- One of eight parallel blades in a potato cutter's grid. They support eight others that cross them at right angles. 32,000 a year.
- Datum: the cutting edge, at mid-length.
- Crossing blades: 0.7 mm thick, at 9.525 mm pitch, the outermost 33.3 mm from the middle. Each has a solid strip 4 mm deep behind its edge, is notched from its back, and rests on this blade. All edges lie in one plane.
- Ends: held in 0.8 mm slots, whose floors are 90.9 mm apart.
- A steel cover with an 85.7 mm opening takes the thrust, 9 mm behind the edge. Within the opening the blade may stand further back.
- Load: 260 N spread over the middle 70 mm, pushing from edge to back.
- It must stay sharp in acid juice and survive washing.

The crossing blades lean on this one, so its back has to stay whole. I therefore notch it from the edge, 4 mm deep, and keep 8 mm of solid metal behind the notches. That fixes the depth at 12 mm in the middle. Toward the ends it steps down to 9 mm, where it bears on the cover.

Under load the uncut back is in tension and the notched side in compression. The moment is 260 × (88/4 − 70/8) = 3.4 N·m. With 0.7 × 8 mm of section the stress is about 460 MPa, within hardened 420 stainless.

The blank is stamped from 0.7 mm strip, hardened, and then ground to a 15 degree edge, so that heat does not spoil the bevel. It is 90.7 mm long.

The notches are 0.85 mm wide for a 0.7 mm blade. They open to 1.8 mm at the bottom with 0.8 mm radii, because a sharp corner in hard steel starts cracks.

The model, in FreeCAD:

```python
"""Cross blade."""

import FreeCAD as App
import Part
from FreeCAD import Vector
from math import radians, tan

PITCH, BLADES = 9.525, 8
LINES = [(i - (BLADES - 1) / 2) * PITCH for i in range(BLADES)]
OPENING = (BLADES + 1) * PITCH
TAB_W = 9  # width of the blade in the outer cells; its ends bear on the cover
BLADE_W, BLADE_T, BLADE_END, BEVEL = 12, 0.7, 2.5, 15
BLADE_L = OPENING + 2 * BLADE_END
BACK_L = 2 * LINES[-1] + 4  # over the inner cells a blade's back stands into the cover's opening
NOTCH_W, ROOT_W, ROOT_R = 0.85, 1.8, 0.8  # a notch widens to a round root, against cracks
ROOT_Y = 4  # the crossing blades lie on this one this far behind the edges, so that its uncut back carries the thrust


def both_sides(*half):
    """Corners of a half outline, followed by their mirror image in x = 0."""
    return [*half, *[(-x, y) for x, y in reversed(half)]]


def prism(corners, direction):
    """Solid swept by a closed outline along a vector."""
    return Part.Face(Part.makePolygon([*corners, corners[0]])).extrude(direction)


def round_corners(solid, radius, x, y):
    """Fillet the upright edges at (x, y) and (-x, y)."""
    centres = [(edge, edge.CenterOfMass) for edge in solid.Edges]
    edges = [edge for edge, c in centres if abs(abs(c.x) - x) < 1e-4 and abs(c.y - y) < 1e-4]
    return solid.makeFillet(radius, edges)


# The blade's blank, with the edge along y = 0
outline = both_sides((BLADE_L / 2, 0), (BLADE_L / 2, TAB_W), (BACK_L / 2 + 2, TAB_W), (BACK_L / 2, BLADE_W))
blank = prism([Vector(x, y, 0) for x, y in outline], Vector(0, 0, BLADE_T))
blank = round_corners(blank, 2, BACK_L / 2 + 2, TAB_W)
blank = round_corners(blank, 1, BACK_L / 2, BLADE_W)

# A notch that opens toward the blade's edge
root = ROOT_Y + 0.02
outline = both_sides(
    (NOTCH_W / 2, -0.5),
    (NOTCH_W / 2, root - ROOT_W),
    (ROOT_W / 2, root - (ROOT_R + 0.2)),
    (ROOT_W / 2, root),
)
notch = prism([Vector(x, y, 0) for x, y in outline], Vector(0, 0, BLADE_T))
notch = round_corners(notch, ROOT_R, ROOT_W / 2, root)
notches = [notch.translated(Vector(x, 0, 0)) for x in LINES]

land = BLADE_T / 2 / tan(radians(BEVEL / 2))
bevel = prism(
    [
        Vector(-BLADE_L, 0, BLADE_T / 2),
        Vector(-BLADE_L, 2 * land, -BLADE_T / 2),
        Vector(-BLADE_L, 2 * BLADE_W, -BLADE_T),
        Vector(-BLADE_L, 2 * BLADE_W, 2 * BLADE_T),
        Vector(-BLADE_L, 2 * land, 1.5 * BLADE_T),
    ],
    Vector(2 * BLADE_L, 0, 0),
)

result = blank.cut(notches).common(bevel)
Part.show(result)
```
